This is the last wheel of a model servo's gear train, and it passes the full 4.6 N m of stall torque to the output shaft. Taking the shaft's shoulder, 8.2 mm across, as height 0, the wheel sits on a hub with 24 teeth of module 0.3 (25° pressure angle, shift +0.5), cut down to 7.6 mm across, 6.75 mm at the roots and 4.9 mm long. An 11-tooth pinion of module 0.5, 25° and shift +0.3 drives it from an axis 10.75 mm away. Another wheel passes over it at height 5.15 mm, and the case wall stands at 8.5 mm radius. The gearbox is greased, moves back and forth through 180°, and must have very little play; 10,000 wheels are needed a year.

The centre distance fixes the count: 2 x 10.75 / 0.5 − 11 = 32 teeth. A shift of −0.3 balances the pinion's, so the standard distance holds. The tips reach 16.7 mm across, 0.15 mm inside the wall.

At 8 mm pitch radius the teeth carry 575 N. I use the hub's whole 4.9 mm as face width, which still leaves 0.25 mm under the wheel above. Flank stress is estimated at 2,230 MPa, so the steel is 16MnCr5, hobbed, carburised and ground.

A toothed hole, broached right through, takes the torque from wheel to hub. It centres on the hub's tips with 0.02 mm play on the diameter and drives on the flanks: about 1,280 N over 24 teeth is some 33 MPa if all share it. Retaining compound fills the remaining play.

The teeth are thinned by only 0.01 mm, because play in this mesh reaches the arm undivided.

The model, in CadQuery:

```python
"""Output gear, about its own axis; the shaft's shoulder, height 0 in the brief, lies at z = 24.55."""

import math
import cadquery as cq


class Gear:
    def __init__(self, module, thinning, tip_cut, teeth, shift, bottom, top):
        self.module = module
        self.thinning = thinning
        self.tip_cut = tip_cut  # of a module, off a pinion's teeth, which would run to a point
        self.teeth = teeth
        self.shift = shift
        self.bottom = bottom
        self.top = top


FIRST_MESH, SECOND_MESH, THIRD_MESH, LAST_MESH = (0.3, 0.02, 0.17), (0.3, 0.02, 0.1), (0.4, 0.01, 0.1), (0.5, 0.01, 0.1)
PRESSURE_ANGLE, ROOT_FILLET = 25, 0.3  # the fillet is the hob's corner, of a module
MOTOR_PINION = Gear(*FIRST_MESH, 7, 0.4, 21.2, 23.1)
FIRST_WHEEL = Gear(*FIRST_MESH, 47, -MOTOR_PINION.shift, 22, 22.9)
FIRST_PINION = Gear(*SECOND_MESH, 13, 0.5, FIRST_WHEEL.bottom, 24.55)
SECOND_PINION = Gear(*THIRD_MESH, 10, 0.35, 27.6, 32.4)
THIRD_WHEEL = Gear(*THIRD_MESH, 35, -SECOND_PINION.shift, 29.7, SECOND_PINION.top)
THIRD_PINION = Gear(*LAST_MESH, 11, 0.3, FIRST_PINION.top, THIRD_WHEEL.top)
OUTPUT_WHEEL = Gear(*LAST_MESH, 32, -THIRD_PINION.shift, THIRD_PINION.bottom, 29.45)
OUTPUT_HUB = Gear(0.3, 0.02, 0, 24, 0.5, OUTPUT_WHEEL.bottom, OUTPUT_WHEEL.top)  # the wheel is cut from bar; the shaft is moulded for its fine spline
OUTPUT_STUB_D = 7.6
STUB_PLAY, STUB_FLANK_PLAY, STUB_ROOT_PLAY = 0.02, 0.04, 0.15  # both halves are hard, so they slide together and retaining compound fills the play


def tip_d(gear):
    return gear.module * (gear.teeth + 2 + 2 * gear.shift - 2 * gear.tip_cut * (gear.shift > 0))


def root_d(gear):
    return gear.module * (gear.teeth - 2.5 + 2 * gear.shift)


def polar(r, degrees):
    return r * math.cos(math.radians(degrees)), r * math.sin(math.radians(degrees))


def tooth_points(gear, outer_d=None, inner_d=None, thinning=None):
    """Radius and half angle of a tooth: at the foot, middle and top of its root fillet, and at five places up its involute."""
    pitch_r, alpha, rho = gear.module * gear.teeth / 2, math.radians(PRESSURE_ANGLE), ROOT_FILLET * gear.module
    base_r, root_r, tip_r = pitch_r * math.cos(alpha), (inner_d or root_d(gear)) / 2, (outer_d or tip_d(gear)) / 2
    thick = gear.module * (math.pi / 2 + 2 * gear.shift * math.tan(alpha)) - (gear.thinning if thinning is None else thinning)

    def half_angle(r):
        roll = math.acos(min(base_r / r, 1))
        return math.degrees(thick / 2 / pitch_r + math.tan(alpha) - alpha - math.tan(roll) + roll)
    centre_r = root_r + rho
    if centre_r > math.hypot(base_r, rho):
        blend_r, foot = math.hypot(base_r, math.sqrt(centre_r**2 - base_r**2) - rho), half_angle(centre_r) + math.degrees(rho / base_r)
    else:  # below the base circle the flank is radial
        blend_r, foot = math.sqrt(centre_r**2 - rho**2), half_angle(base_r) + math.degrees(math.asin(rho / centre_r))
    centre, low, high = (cq.Vector(*polar(r, a)) for r, a in ((centre_r, foot), (root_r, foot), (blend_r, half_angle(blend_r))))
    middle = centre + (low + high - centre * 2).normalized() * rho
    start = max(base_r, blend_r)
    radii = [blend_r] + [start + (tip_r - start) * (k / 4) ** 1.5 for k in range(5)]
    return [(root_r, foot), (middle.Length, math.degrees(math.atan2(middle.y, middle.x))), *[(r, half_angle(r)) for r in radii]]


def gear_outline(gear, **form):
    """Involute teeth with round roots, the first one centred on +x."""
    tooth, pitch = tooth_points(gear, **form), 360 / gear.teeth
    (root_r, foot), tip_r = tooth[0], tooth[-1][0]
    plan = cq.Workplane("XY", origin=(0, 0, gear.bottom)).moveTo(*polar(root_r, -foot))
    for turn in (k * pitch for k in range(gear.teeth)):
        up, down = ([polar(r, turn + side * a) for r, a in tooth] for side in (-1, 1))
        plan = plan.threePointArc(up[1], up[2])
        if up[2] != up[3]:
            plan = plan.lineTo(*up[3])
        plan = (
            plan.threePointArc(up[5], up[7])
            .threePointArc(polar(tip_r, turn), down[7])
            .threePointArc(down[5], down[3])
        )
        if down[3] != down[2]:
            plan = plan.lineTo(*down[2])
        plan = plan.threePointArc(down[1], down[0]).lineTo(*polar(root_r, turn + pitch - foot))
    return plan.close()


def socket_form(pinion, stub_d):
    """A wheel's toothed hole centres on the tips of the pinion's shortened teeth, and drives by their flanks."""
    return dict(outer_d=stub_d + STUB_PLAY, inner_d=root_d(pinion) + STUB_ROOT_PLAY, thinning=pinion.thinning - STUB_FLANK_PLAY)


gear = OUTPUT_WHEEL
mate = OUTPUT_HUB
stub_d = OUTPUT_STUB_D

socket = gear_outline(mate, **socket_form(mate, stub_d)).extrude(mate.top - mate.bottom)
result = gear_outline(gear).extrude(gear.top - gear.bottom).cut(socket)
```
